One short shaft joins two overhung cranks and a flywheel in a small twin engine. Distances are ahead of the bearing post's front face or behind its rear face; the post is 15 mm wide.
- Two ball bearings, 3 mm bore and 4 mm wide, sit flush with the two faces. The shaft must slide through them by hand.
- In front, a zinc crank disc with a 2.95 mm bore occupies 0.1 to 7.2 mm. It must never slip.
- Behind, a flywheel hub with a 3.0 mm bore occupies 0.1 to 7.6 mm. Its M3 set screw bears at 4.1 mm and must fix the angle.
- Each crank pin takes up to 14 N at 6 mm radius. The forces act 8.5 mm in front and 24.5 mm behind.
- Up to 2,000 rpm. 20,000 a year.

The rear force rules the strength. It acts 26.5 mm from the rear bearing's middle, so 14 N gives 371 N·mm and about 140 MPa in a 3 mm shaft. I use 420 stainless steel, hardened, which carries this with ease and resists marking by the set screw.

The shaft is 30 mm long: 7 mm in front, 15 mm in the post and 8 mm behind. Most of it is ground to 2.99 mm, so that it slides through the bearings and into the hub.

The front 5 mm is knurled to 3.0 mm and bites into the disc's 2.95 mm bore, which carries the torque without a key.

A flat, 0.4 mm deep and 4 mm long, is centred under the set screw. It fixes the flywheel's angle, and the pressing jig can take the disc's angle from it too. Chamfers of 0.3 mm lead both ends in.

The part in OpenSCAD (millimetres):

```openscad
// Crankshaft. z = 0 is its front end, 7 mm ahead of the post's front face, and it runs back toward -z.
//
// SHAFT_END, POST_Y and WHEEL_Y are places along the engine, rising toward the rear, with the post's middle at -8.

$fn = 96;

CHAMFER = 0.3;
SLIP = 0.01;
SHAFT_D = 3;
SHAFT_L = 30;
SHAFT_END = -22.5;
KNURL_L = 5;
FLAT_DEEP = 0.4;  // for the set screw; the jig that presses the crank disc on takes its angle from this flat
FLAT_L = 4;
THRUST_L = 0.5;
END_FLOAT = 0.2;
POST_Y = -8;
HEAD_W = 15;
WHEEL_W = 7;
WHEEL_Y = POST_Y + HEAD_W / 2 + END_FLOAT / 2 + THRUST_L + WHEEL_W / 2;
FLAT_Z = SHAFT_END - WHEEL_Y;

module shaft() {
    knurl_r = SHAFT_D / 2;
    shaft_r = (SHAFT_D - SLIP) / 2;
    rotate_extrude()
        polygon([
            [0, -SHAFT_L],
            [shaft_r - CHAMFER, -SHAFT_L],
            [shaft_r, -SHAFT_L + CHAMFER],
            [shaft_r, -KNURL_L],
            [knurl_r, -KNURL_L],
            [knurl_r, -CHAMFER],
            [knurl_r - CHAMFER, 0],
            [0, 0]
        ]);
}

module flat() {
    translate([SHAFT_D / 2, 0, FLAT_Z])
        cube([2 * FLAT_DEEP, SHAFT_D, FLAT_L], center = true);
}

difference() {
    shaft();
    flat();
}
```
